A small plastic gear in a toy turns on this pin and must not climb off it. Heights are from the floor of the pin's blind seat in a plastic plate. The seat is 1.57 mm across and 2.45 mm deep. The gear has a 1.75 mm bore, which ends at 5.58 mm when the gear stands 0.05 mm above the seat's mouth; it needs about 0.1 mm of free play. Its upper teeth begin 1.4 mm from the pin's axis and rise round the bore's end to 6.0 mm, and the teeth they mesh with pass 1.6 mm from the axis. An axle's collar comes within 1.3 mm of the pin's axis at 6.6 mm, so everything has to stay below that. The gear's upper teeth push sideways with about 16 N, 2.4 mm above the mouth of the seat. Bearings are greased once, at assembly, and the toy lives indoors. The plan is 200,000 a year.

Bending decides the material: 16 N × 2.4 mm is 38 N·mm, which gives 96 MPa in a 1.6 mm pin. That is easy for steel and too much for a plastic stub moulded on the plate.

A headed pin of this size is made from wire in one blow, with almost no waste, so I use cold-heading steel C10C. The shank is 1.6 mm, which runs in the gear's bore with 0.15 mm of play and presses into the seat; a knurl there keeps it from turning or working out.

The tip bottoms on the seat's floor. The press depth thus needs no gauge, and the head's underside always comes to 5.68 mm, 0.1 mm above the gear. With the 0.05 mm under the gear, that makes 0.15 mm of free play, which is 0.05 mm too much. The shank must become 0.05 mm shorter, so that the head's underside comes to 5.63 mm and leaves 0.1 mm in all. The head is 2.6 mm across, enough to overlap the bore and still clear the teeth round it, and only 0.55 mm thick. It ends at 6.23 mm, nearly 0.4 mm under the collar. A small chamfer leads the tip in.

The part in build123d (millimetres):

```python
"""Change gear pin. Its knurled tip bottoms in the gear plate, which leaves the gear free under its head.

z runs up from the floor under the toy, so the floor of the pin's seat is at PLATE_Z. The knurl is not drawn; it ends below the seat's mouth.
"""

from math import atan2, cos, hypot, sin
from build123d import *

SLIP = 0.1  # gap between the gear and the pin's head
SHIFT = 0.3
DEDENDUM = 1.25
BEVEL_MODULE, PINION_TEETH, CROWN_TEETH, BEVEL_FACE = 0.6, 10, 16, 2.2
CONE_L = BEVEL_MODULE * hypot(PINION_TEETH, CROWN_TEETH) / 2
AXLE_Z = 54.5
PLATE_Z = 45.8
CHANGE_PIN_D = 1.6


def cone_point(teeth, mate, height, toe=False):
    """Radius and distance from the apex of a bevel gear's point that lies so many modules above the pitch cone, at the heel or the toe."""
    cone, size = atan2(teeth, mate), 1 - toe * BEVEL_FACE / CONE_L
    return size * BEVEL_MODULE * (teeth / 2 + height * cos(cone)), size * BEVEL_MODULE * (mate / 2 - height * sin(cone))


CHANGE_TOP = AXLE_Z - cone_point(PINION_TEETH, CROWN_TEETH, SHIFT - DEDENDUM, toe=True)[1]

r, head, head_r = CHANGE_PIN_D / 2, CHANGE_TOP + SLIP, 1.3
with BuildPart() as pin:
    with BuildSketch(Plane.XZ):
        Polygon((0, PLATE_Z), (r - 0.2, PLATE_Z), (r, PLATE_Z + 0.2), (r, head), (head_r, head), (head_r, head + 0.3), (head_r - 0.25, head + 0.55), (0, head + 0.55), align=None)
    revolve(axis=Axis.Z)

result = pin.part
```
